Six downward-looking cameras and the sheet hoods above them hang on a straight bar ahead of a harvester; this is the bar's left half, seen from in front, and carries three of the cameras. From its inner end, where the other half butts on, each 1.6 kg camera takes two M6 screws underneath, on the middle line, at 906 and 1,126, 2,938 and 3,158, and 4,970 and 5,190 mm. The hoods, 2 kg a metre, take M6 screws on top, 28 mm ahead of the middle, at 900, 1,471, 3,271, 3,841 and 5,641 mm. Stays and struts hold the bar near 60, 1,000, 3,280, 4,280 and 5,280 mm. The bar must reach 5,900 mm, and steel comes in 6 m lengths. The cameras must keep their aim in rain and vibration. Six a year.

Aim matters more than strength here. A 100 × 60 × 3 hollow section, laid flat, gives a broad top for the hood screws and a flat underside for the cameras. Over the longest free stretch, about 2.2 m, bar, hoods and cameras weigh some 10 kg a metre, and the sag is about a quarter of a millimetre. The length is 5,920 mm, which comes out of one 6 m bar of S235.

Nobody can reach inside to hold a nut, and a 3 mm wall gives an M6 thread only three turns. So the eleven holes are 9 mm, for rivet nuts: five on top and six below. They are drilled in a jig, each through one wall only. The bar is painted after its stays are welded on.

The model, in CadQuery:

```python
"""Left spine. The origin is at the middle of its length and section: z runs along the bar to the inner end at +2960, y is up, and -x is ahead."""

import cadquery as cq

BED = 2032
BEDS = [(k - 2.5) * BED for k in range(6)]
RIVET_NUT = (9, 11.2, 6.5)
SPINE = (100, 60, 3)
CHEVRON_PITCH, CHEVRONS, HOODS = BED / 6, 7, 5
SPINE_LENGTH = 5920
HOOD_SCREW_XS, HOOD_SCREW_Y = (-900, 900), -28
CAMERA_EAR = 110
SIDES = (-1, 1)


def box_section(width, height, wall, length):
    outer = cq.Workplane("XY").box(width, height, length).edges("|Z").fillet(2 * wall)
    inner = cq.Workplane("XY").box(width - 2 * wall, height - 2 * wall, length).edges("|Z").fillet(wall)
    return outer.cut(inner)


def hood_xs():
    return [(k - HOODS // 2) * CHEVRONS * CHEVRON_PITCH for k in range(HOODS)]


def spine_holes(side):
    middle = side * SPINE_LENGTH / 2
    screws = [x + dx for x in hood_xs() for dx in HOOD_SCREW_XS]
    top = (
        cq.Workplane("ZX", origin=(0, SPINE[1] / 2, 0))
        .pushPoints([(x - middle, HOOD_SCREW_Y) for x in screws if x * side > 0])
        .circle(RIVET_NUT[0] / 2)
        .extrude(-10)
    )
    bottom = (
        cq.Workplane("ZX", origin=(0, -SPINE[1] / 2, 0))
        .pushPoints([(x + s * CAMERA_EAR - middle, 0) for x in BEDS for s in SIDES if x * side > 0])
        .circle(RIVET_NUT[0] / 2)
        .extrude(10)
    )
    return top, bottom


top_holes, bottom_holes = spine_holes(-1)

result = box_section(*SPINE, SPINE_LENGTH).cut(top_holes).cut(bottom_holes)
```
